- Frame of a 0.5 kg tracked classroom robot; 1,000 a year, at most 60 g each.
- Datum: X from the centreline, Y back from the vehicle's front, Z up from the ground.
- Four 3 mm axles cross it at Z 12.35 (Y 60.5, 89.5, 118.5) and Z 31 (Y 148). Wheel hubs begin at X ±30.2.
- Gearbox: flat base at Z 19, M3 bolts at X ±25.5, Y 42. It must slide 1.2 mm forward.
- Deck posts: M3, on Z 19, at X ±23.5, Y 64 and 143.
- Battery box: 56.6 mm wide, Y 94.2 to 139.6, kept from moving sideways. Two 4.2 mm stops stand at X ±20, Y 91.9.
- Slide switch at Y 144: M2 screws 20.6 mm apart, 3.9 mm knob moving 2.3 mm across.
- Two 5 mm lamps at X ±28.2, Y 4.5, Z 32.8, aimed forward and 48° down.
- Tracks begin at X ±35.5. Ground clearance: 7 mm.

The axles lie on two levels, below and above the gearbox's base, so one flat floor can't hold them all. I bend a single 1.5 mm aluminium sheet five times. Two skirts go down for the road axles, two lugs go up for the rear axle, and the nose rises at 42° to aim the lamps. In steel the piece would weigh more than twice its 60 g limit.

The outer faces stand at X ±30, which leaves the hubs 0.2 mm. The lugs are 57 mm apart inside, so they also keep the battery box in place. Relief cuts separate the skirts from the lugs and from the front floor, so that each flange bends cleanly.

The skirts end at Z 8.4, which keeps the clearance and leaves 2.4 mm under each axle hole. These holes are 3.15 mm, drilled in a jig after bending, because bend errors would put them out of line. The gearbox bolts pass through slots with 1.2 mm of travel.

The model, in CadQuery:

```python
"""Chassis."""

import math
import cadquery as cq

SIDES = (1, -1)  # the +X side first
M3_CLEAR = 3.4
M2_CLEAR = 2.4
AXIS_Z = 31  # sprockets, idlers and all gearbox shafts
SPROCKET_Y, IDLER_Y = 22, 148
ROAD_YS = [60.5 + 29 * k for k in range(3)]
BAND_T = 1.2
GROUSER_H = 1.2
TRACK_GRIP = 0.55  # the loop is moulded this far inside the treads, 3.5 mm short; at 85 Shore A that is 1.9 N of tension
ROAD_TREAD_D = 21
ROAD_Z = GROUSER_H + BAND_T - TRACK_GRIP + ROAD_TREAD_D / 2
AXLE_HOLE = 3.15
SHEET_T, BEND_R = 1.5, 1.5
FLOOR_Z, CHASSIS_X = 19, 30  # upper face of the floor, outer face of the skirts
NOSE_Y, NOSE_ANGLE, NOSE_L = 19.8, 42, 25
EAR_X, EAR_L = 32.5, 9
LAMP_X = 28.2
LAMP_BACK = 4.4
LAMP_HOLE = 5.1
SKIRT_YS, SKIRT_Z = (52, 124.5), 8.4
TAIL_YS, TAIL_Z, CORNER_R = (128, 155), 36, 2  # idler lugs, which also keep the cell holder sideways
RELIEF_X, RELIEF_W = 26, 2
STOP_X = 20
STOP_D = 4.2
TAKE_UP = 1.2  # the gearbox slides this far forward in its slots to tension the tracks
SWITCH_Y = 144
SWITCH_HOLES = 20.6
SWITCH_SLOT = (7.2, 4.8)
POST_X = 23.5
POST_YS = (64, 143)
LUG_X = 20
LUG_OUT = 25.5
HOLDER = (56.6, 45.4, 29.2)
HOLDER_Y = 116.9
HOLDER_PLAY = 0.2
HOLDER_FRONT = HOLDER_Y - HOLDER[1] / 2


def row(count, pitch, x=0, y=0):
    """Pin places along X, about (x, y)."""
    return [(x + pitch * (k - (count - 1) / 2), y) for k in range(count)]


FLAT_X = CHASSIS_X - SHEET_T - BEND_R  # where the side bends begin
NOSE_SETBACK = BEND_R * math.tan(math.radians(NOSE_ANGLE / 2))
NOSE_WAY = cq.Vector(0, -math.cos(math.radians(NOSE_ANGLE)), math.sin(math.radians(NOSE_ANGLE)))
NOSE = cq.Plane((0, NOSE_Y, FLOOR_Z), xDir=(1, 0, 0), normal=(0, NOSE_WAY.z, -NOSE_WAY.y))  # its inner face; -Y runs to the tip
LUG_Y = SPROCKET_Y + LUG_X
STOPS = row(2, 2 * STOP_X, y=HOLDER_FRONT - HOLDER_PLAY - STOP_D / 2)


def floor_outline(z):
    """The flat floor of the chassis, with its bend reliefs."""
    half = [(CHASSIS_X, NOSE_Y + NOSE_SETBACK), (CHASSIS_X, SKIRT_YS[0] - RELIEF_W), (RELIEF_X, SKIRT_YS[0] - RELIEF_W), (RELIEF_X, SKIRT_YS[0]),
            (FLAT_X, SKIRT_YS[0]), (FLAT_X, SKIRT_YS[1]), (RELIEF_X, SKIRT_YS[1]), (RELIEF_X, TAIL_YS[0]), (FLAT_X, TAIL_YS[0]), (FLAT_X, TAIL_YS[1])]
    return (
        cq.Workplane("XY", origin=(0, 0, z))
        .polyline(half + [(-x, y) for x, y in half[::-1]]).close()
        .pushPoints([(0, SWITCH_Y)]).rect(*SWITCH_SLOT)
        .pushPoints(row(2, SWITCH_HOLES, y=SWITCH_Y)).circle(M2_CLEAR / 2)
        .pushPoints(row(2, 2 * LUG_OUT, y=LUG_Y - TAKE_UP / 2)).slot2D(TAKE_UP + M3_CLEAR, M3_CLEAR, 90)
    )


def nose_outline():
    """The nose with its two lamp ears, from the bend to the tip along -Y."""
    half = [(CHASSIS_X, -NOSE_SETBACK), (CHASSIS_X, EAR_L - NOSE_L), (EAR_X, EAR_L - NOSE_L), (EAR_X, -NOSE_L)]
    return (
        cq.Sketch()
        .polygon(half + [(-x, y) for x, y in half[::-1]] + half[:1])
        .vertices("<Y").fillet(CORNER_R)
        .reset()
        .push(row(2, 2 * LAMP_X, y=LAMP_BACK - NOSE_L)).circle(LAMP_HOLE / 2, mode="s")
    )


POSTS = [(s * POST_X, y) for s in SIDES for y in POST_YS]
AXLES = [(y, ROAD_Z) for y in ROAD_YS] + [(IDLER_Y, AXIS_Z)]

under = FLOOR_Z - SHEET_T
chassis = floor_outline(under).extrude(SHEET_T)

# nose
nose_bend = (
    cq.Workplane("XZ", origin=(0, NOSE_Y + NOSE_SETBACK, 0))
    .moveTo(0, FLOOR_Z - SHEET_T / 2)
    .rect(2 * CHASSIS_X, SHEET_T)
    .revolve(NOSE_ANGLE, (0, FLOOR_Z + BEND_R, 0), (-1, FLOOR_Z + BEND_R, 0))
)
nose = cq.Workplane(NOSE).placeSketch(nose_outline()).extrude(-SHEET_T)
chassis = chassis.union(nose_bend).union(nose)

# skirts down for the road axles, lugs up for the idler axle
for (y0, y1), bend_z, end_z, way in ((SKIRT_YS, under - BEND_R, SKIRT_Z, 1), (TAIL_YS, FLOOR_Z + BEND_R, TAIL_Z, -1)):
    bend = (
        cq.Workplane("YZ", origin=(FLAT_X, 0, 0))
        .moveTo((y0 + y1) / 2, FLOOR_Z - SHEET_T / 2)
        .rect(y1 - y0, SHEET_T)
        .revolve(90, (0, bend_z, 0), (way, bend_z, 0))
    )
    flange = (
        cq.Workplane("YZ", origin=(CHASSIS_X, 0, 0))
        .moveTo((y0 + y1) / 2, (bend_z + end_z) / 2)
        .rect(y1 - y0, abs(end_z - bend_z))
        .extrude(-SHEET_T)
        .edges("|X").edges("<Z" if way > 0 else ">Z").fillet(CORNER_R)
    )
    side = bend.union(flange)
    chassis = chassis.union(side).union(side.mirror("YZ"))

floor_plane = cq.Workplane("XY", origin=(0, 0, under))
chassis = (
    chassis
    .cut(floor_plane.pushPoints(POSTS).circle(M3_CLEAR / 2).extrude(SHEET_T))
    .cut(cq.Workplane("XY", origin=(0, 0, under)).pushPoints(STOPS).circle(STOP_D / 2).extrude(SHEET_T))
    .cut(cq.Workplane("YZ").pushPoints(AXLES).circle(AXLE_HOLE / 2).extrude(CHASSIS_X, both=True))
)

result = chassis
```
